Five brackets hold the adjustable side fence of a timber conveyor. In each, this part joins a level foot to the upright plate that the fence is screwed to.

Datums are the foot's top and the axis of its clamp bolt. The foot reaches 28 mm inward and outward of the bolt. The upright plate's back is 42 mm inward, and the plate spans 32 to 96 mm in height. Along the lane, keep at least 40 mm from the bolt for a spanner; the foot ends at 52 mm.

The conveyor's side stands in the way below the plate. Its outer face is 35 mm inward, and its top is 2 mm above the foot's top, with a 14 mm outer radius. The bracket can be set 5 mm further inward, and must still clear it.

A person may lean on the fence with 500 N, 103 mm above the foot. Count on one bracket. That makes 200 pieces a year.

The lean acts across the lane, so a single upright plate in that direction takes it edgewise. I cut it by laser from 8 mm S235 and weld it to foot and plate. At 8 mm it fits between the foot's end and the spanner's room.

It stands on the foot over 46 mm, which is its weakest section: 500 × 103 / (8 × 46² / 6) = 18 N/mm². The front edge runs up to 96 mm, and so backs the fence's plate over its full height. The rear edge slopes forward towards the top, where the lean's lever is short. Its two corners are rounded to 16 mm, as hands reach in here to set the fence.

The lower front corner is cut off, from 26 mm inward at the foot to 42 mm inward at a height of 8 mm. Without this cut the corner would run into the top of the conveyor's side when the fence is set inward.

The model, in build123d:

```python
"""Bracket web. z = 0 is the foot's top, and y = 0 the clamp bolt's axis, with +y inward. x runs along the lane from the foot's end; the bolt stands at x = 52."""

from build123d import *

CLEAR_W = 650
NEAR_FENCE_T = 10  # tapped M8
NEAR_FENCE_BACK = -CLEAR_W / 2 - NEAR_FENCE_T
BRACKET_T = 8
ANGLE_TOP = 810
BRACKET_FOOT = (74, 56)
BRACKET_BOLT_Y = -385
BRACKET_PLATE, BRACKET_PLATE_Z = (65, BRACKET_T, 64), 882
BRACKET_NECK, BRACKET_KNEE, BRACKET_HEEL, BRACKET_ROUND = 20, 16, 6, 16  # the web: width at the top, height of the knee, how far that stands out, radii

inner, face = BRACKET_FOOT[1] / 2 - 2, NEAR_FENCE_BACK - BRACKET_PLATE[1] - BRACKET_BOLT_Y
top = BRACKET_PLATE_Z + BRACKET_PLATE[2] / 2 - ANGLE_TOP - BRACKET_T
neck, knee = (face - BRACKET_NECK, top), (-inner, BRACKET_KNEE)
with BuildPart() as web:
    with BuildSketch(Plane.YZ) as outline:
        Polygon((BRACKET_HEEL - inner, 0), (inner, 0), (face, BRACKET_T), (face, top), neck, knee, align=None)
        for corner in (neck, knee):
            fillet(outline.vertices().sort_by_distance(corner)[0], BRACKET_ROUND)
    extrude(amount=BRACKET_T)

result = web.part
```
